The crawler's electronics hatch needs a lid that also cools what hangs beneath it. Outside it meets sewage, grit and knocks; the hull is rated IP68.

Datum: the centre of the flat seat, which is 181 mm long between two steps and 81 mm wide. An O-ring lies in the seat round an opening of 156 x 51 mm. M3 threads are at x = ±28.5 and ±85.5, y = ±32.5, and at (±85.5, 0). The outside must continue the hull: a flat top 7.5 mm above the seat, falling at 45° from 33.5 mm each side of the centre, with the edge rounded to 10 mm.

A power converter and a modem hang inside, centred at x = 26.5 and x = -39.5. Their M3 screws stand on 47.2 x 26.2 mm and 39.2 x 26.2 mm. The first one converts up to 230 W. No hole may break through inside the seal. 100 a year.

Heat and sealing both ask for solid metal with a flat underside, so I mill the lid from 6061-T6 and plate it with nickel against the sewage. The modules lie directly on that underside and pass their heat to the outer skin.

The lid is 180.6 mm long, 0.2 mm clear at each end. It takes the hull's section unchanged and runs out to an edge of only 0.5 mm along the sides. The O-ring's groove is in the seat, so the lid needs none.

Ten M3 screws sit outside the seal in 6.5 mm counterbores, with 3 mm of metal under their heads. The seats of the two middle end screws are open to the lid's ends.

The eight module threads are blind. Their core holes go 5.5 mm into the 7.5 mm plate, which leaves 2 mm of closed skin above each.

The model, in FreeCAD:

```python
"""Lid. The datum, the centre of the flat seat, is at (-18.5, 0, 55.5) here; z points up, out of the hull."""

import math

import FreeCAD as App
import Part
from FreeCAD import Vector

PITCH = {2: 0.4, 2.5: 0.45, 3: 0.5, 4: 0.7, 5: 0.8, 6: 1, 8: 1.25}  # ISO metric coarse
CLEAR = {2: 2.4, 2.5: 2.9, 3: 3.4, 4: 4.5, 5: 5.5, 6: 6.6}  # ISO 273, medium
BODY_HALF = 46
TUB_HALF = 40.5
TOP, SHOULDER, TOP_BLEND = 63, 50.5, 10
LID_FRONT, LID_REAR, LID_SEAT, LID_SCREW_SEAT, LID_END_SCREW = -109, 72, 55.5, 58.5, 5
LID_MIDDLE = (LID_FRONT + LID_REAR) / 2
LID_SCREWS = [*[(LID_MIDDLE + 57 * k, s * 32.5) for k in (-1.5, -0.5, 0.5, 1.5) for s in (-1, 1)], (LID_FRONT + LID_END_SCREW, 0), (LID_REAR - LID_END_SCREW, 0)]
MODULE_INSET = 5.4
CONVERTER, CONVERTER_X, MODEM, MODEM_X = (58, 37), 8, (50, 37), -58


def corners(size, inset, x=0):
    """Four mounting holes, inset from the corners of a rectangle about (x, 0)."""
    return [(x + sx * (size[0] / 2 - inset), sy * (size[1] / 2 - inset)) for sx in (-1, 1) for sy in (-1, 1)]


def bore(shape, points, z, d, depth):
    """Round holes from z upwards."""
    return shape.cut([Part.makeCylinder(d / 2, depth, Vector(x, y, z)) for x, y in points])


def tapped(shape, points, z, d, depth):
    """A thread, and its core hole two pitches further."""
    shape = bore(shape, points, z, d, depth)
    return bore(shape, points, z, d - PITCH[d], depth + 2 * PITCH[d])


def lid_section(x):
    """The top of the body's section, between the seat and the sides of the tub."""
    crown = BODY_HALF - (TOP - SHOULDER)
    blend_y = crown - TOP_BLEND * math.tan(math.radians(22.5))
    side_top = SHOULDER + BODY_HALF - TUB_HALF  # the flanks slope at 45 degrees

    right = []
    for angle in (0, 22.5, 45):
        a = math.radians(angle)
        right.append(Vector(x, blend_y + TOP_BLEND * math.sin(a), TOP - TOP_BLEND + TOP_BLEND * math.cos(a)))
    left = [Vector(p.x, -p.y, p.z) for p in right]

    lower = Part.makePolygon([
        left[2],
        Vector(x, -TUB_HALF, side_top),
        Vector(x, -TUB_HALF, LID_SEAT),
        Vector(x, TUB_HALF, LID_SEAT),
        Vector(x, TUB_HALF, side_top),
        right[2],
    ])
    upper = [
        Part.Arc(right[2], right[1], right[0]).toShape(),
        Part.LineSegment(right[0], left[0]).toShape(),
        Part.Arc(left[0], left[1], left[2]).toShape(),
    ]
    return Part.Face(Part.Wire(lower.Edges + upper))


def slot(x, z, separation, width, height):
    """A slot along x, centred on (x, 0), from z upwards."""
    a, b, r = x - separation / 2, x + separation / 2, width / 2
    wire = Part.Wire([
        Part.LineSegment(Vector(a, -r, z), Vector(b, -r, z)).toShape(),
        Part.Arc(Vector(b, -r, z), Vector(b + r, 0, z), Vector(b, r, z)).toShape(),
        Part.LineSegment(Vector(b, r, z), Vector(a, r, z)).toShape(),
        Part.Arc(Vector(a, r, z), Vector(a - r, 0, z), Vector(a, -r, z)).toShape(),
    ])
    return Part.Face(wire).extrude(Vector(0, 0, height))


LID_MODULE_SCREWS = corners(CONVERTER, MODULE_INSET, CONVERTER_X) + corners(MODEM, MODULE_INSET, MODEM_X)

x0, x1 = LID_FRONT + 0.2, LID_REAR - 0.2
lid = lid_section(x0).extrude(Vector(x1 - x0, 0, 0))
lid = bore(lid, LID_SCREWS, LID_SEAT, CLEAR[3], TOP)
lid = bore(lid, LID_SCREWS[:-2], LID_SCREW_SEAT, 6.5, TOP)
# the seats of the two middle screws are open to the ends
lid = lid.cut([slot(x, LID_SCREW_SEAT, 2 * LID_END_SCREW, 6.5, TOP) for x in (LID_FRONT, LID_REAR)])
lid = tapped(lid, LID_MODULE_SCREWS, LID_SEAT, 3, 4.5)  # converter and modem give their heat to the lid

result = lid
Part.show(result)
```
